A sliding door hangs on a rail at its right edge; this piece joins door, guide blocks and gas spring. 120 a year. Sizes are with the door up: x right from the rail's centre, y rearward from the blocks' faces, z from the bench.

- Two guide blocks, z 910 and 1010, M3 threads 3.2 deep at 15 x 16 mm.
- The pane's back is at y −8. The door's side flange has its inner face at x 10.5, with M3 screws at y −4, z 930 and 990. The door's top flange, z 1085.5 to 1087, reaches back to y −7.5.
- The gas spring's eye is held by an M4 screw at y 21, z 1083, left of x −17. It gives up to 35 N. The way to it is an 8 mm slot, centred on x −14, in a panel at y 10.
- Buffers end the travel at z 1032 above and, 215 mm lower, on the face at z 888. The upper one's stop fills x ±7, z 1044 to 1080.
- A fixed roof lip hangs at y −6 to −4.5, down to z 1088.

The space between blocks and pane is 8 mm, so the body is an 8 mm plate of 6061, 27.5 mm wide and 144 mm long. Its two ends, z 888 and 1032, are the faces that meet the buffers.

At each block a recess leaves 5.2 mm of metal. An M3x8 then enters the block by 2.8 mm, and its low button head stays under the pane. The door's flange is screwed into the plate's edge at half its thickness.

The gas spring sits higher and behind the panel. A horn 9 mm wide rises beside the upper stop, 1 mm clear of it, and ends in a lug 6 mm thick that runs through the 8 mm slot with 1 mm on each side. The spring's 35 N, acting 25 mm behind the horn's middle and 8.5 mm beside it, stresses the horn by about 12 MPa.

Above z 1083 the front is cut back to 2 mm of thickness, which clears the door's top flange and lets the horn pass behind the roof's lip.

CAD program (CadQuery, mm):

```python
"""Right door carrier."""

import cadquery as cq

SKIN = 1.2
PANEL = 1.5
HOOD_Y = 234
POST = 20
POST_X, POST_Y = 303, HOOD_Y + POST / 2
MINI_HIGH = 10
MINI_BLOCK = 40
MINI_PITCH = (15, 16)
MINI_GRIP = 5.2
DOOR_HALF = 315
DOOR_BLOCKS = (910, 1010)
DOOR_CARRIER = 8
PANEL_Y = HOOD_Y - SKIN
CARRIER_ENDS = (DOOR_BLOCKS[0] - MINI_BLOCK / 2 - 2, DOOR_BLOCKS[1] + MINI_BLOCK / 2 + 2)
DOOR_STOP = (14, 36, 15)
DOOR_SCREWS = (930, 990)
LUG_X = (286, 292)
STRUT_Z = (600, 1083)
LUG_Z = (STRUT_Z[1] - 10, STRUT_Z[1] + 6)
THREAD = {3: (0.5, 3.4)}


def block(x, y, z):
    """A box between two x, two y and two z."""
    return cq.Workplane().box(x[1] - x[0], y[1] - y[0], z[1] - z[0], centered=False).translate((x[0], y[0], z[0]))


def about(half, middle=0):
    return (middle - half, middle + half)


def block_holes(x, y):
    """The four screws of a miniature block."""
    return [(u, v) for u in about(MINI_PITCH[0] / 2, x) for v in about(MINI_PITCH[1] / 2, y)]


def tap(m, deep, plane, points):
    """Blind tapped holes: the drill goes three pitches past the thread."""
    thread = plane.pushPoints(points).circle(m / 2).extrude(-deep)
    core = plane.pushPoints(points).circle((m - THREAD[m][0]) / 2).extrude(-(deep + 3 * THREAD[m][0]))
    return thread.union(core)


def make_right_door_carrier():
    """The origin is on the rail's centre line, on the face that meets the blocks."""
    outer, lug = DOOR_HALF - PANEL - POST_X, [x - POST_X for x in LUG_X]
    horn = -DOOR_STOP[0] / 2 - 1
    part = (
        cq.Workplane("XZ")
        .polyline([
            (lug[0], CARRIER_ENDS[0]),
            (outer, CARRIER_ENDS[0]),
            (outer, CARRIER_ENDS[1]),
            (horn, CARRIER_ENDS[1]),  # horn, beside the upper stop
            (horn, LUG_Z[1]),
            (lug[0], LUG_Z[1]),
        ])
        .close()
        .extrude(DOOR_CARRIER)
        .edges("|Y")
        .edges(cq.selectors.NearestToPointSelector((horn, -DOOR_CARRIER / 2, CARRIER_ENDS[1])))
        .fillet(5.5)
    )
    part = part.union(block(lug, (0, 29), LUG_Z))
    part = part.cut(block((lug[0], outer), (-DOOR_CARRIER, -2), (STRUT_Z[1], LUG_Z[1])))  # room for the door's top flange and the roof's lip

    screws = [p for at in DOOR_BLOCKS for p in block_holes(0, at)]
    part = part.cut(cq.Workplane("XZ").pushPoints(screws).circle(THREAD[3][1] / 2).extrude(DOOR_CARRIER))
    for at in DOOR_BLOCKS:  # the screw heads lie under the pane
        part = part.cut(block((lug[0], outer), (-DOOR_CARRIER, -MINI_GRIP), about(13, at)))

    side = cq.Workplane("YZ", origin=(outer, 0, 0))
    part = part.cut(tap(3, 7.5, side, [(-DOOR_CARRIER / 2, z) for z in DOOR_SCREWS]))
    return part.cut(
        cq.Workplane("YZ", origin=(lug[0], 0, 0))
        .moveTo(POST_Y - PANEL_Y + MINI_HIGH, STRUT_Z[1])
        .circle(4 / 2)
        .extrude(lug[1] - lug[0])
    )


result = make_right_door_carrier()
```
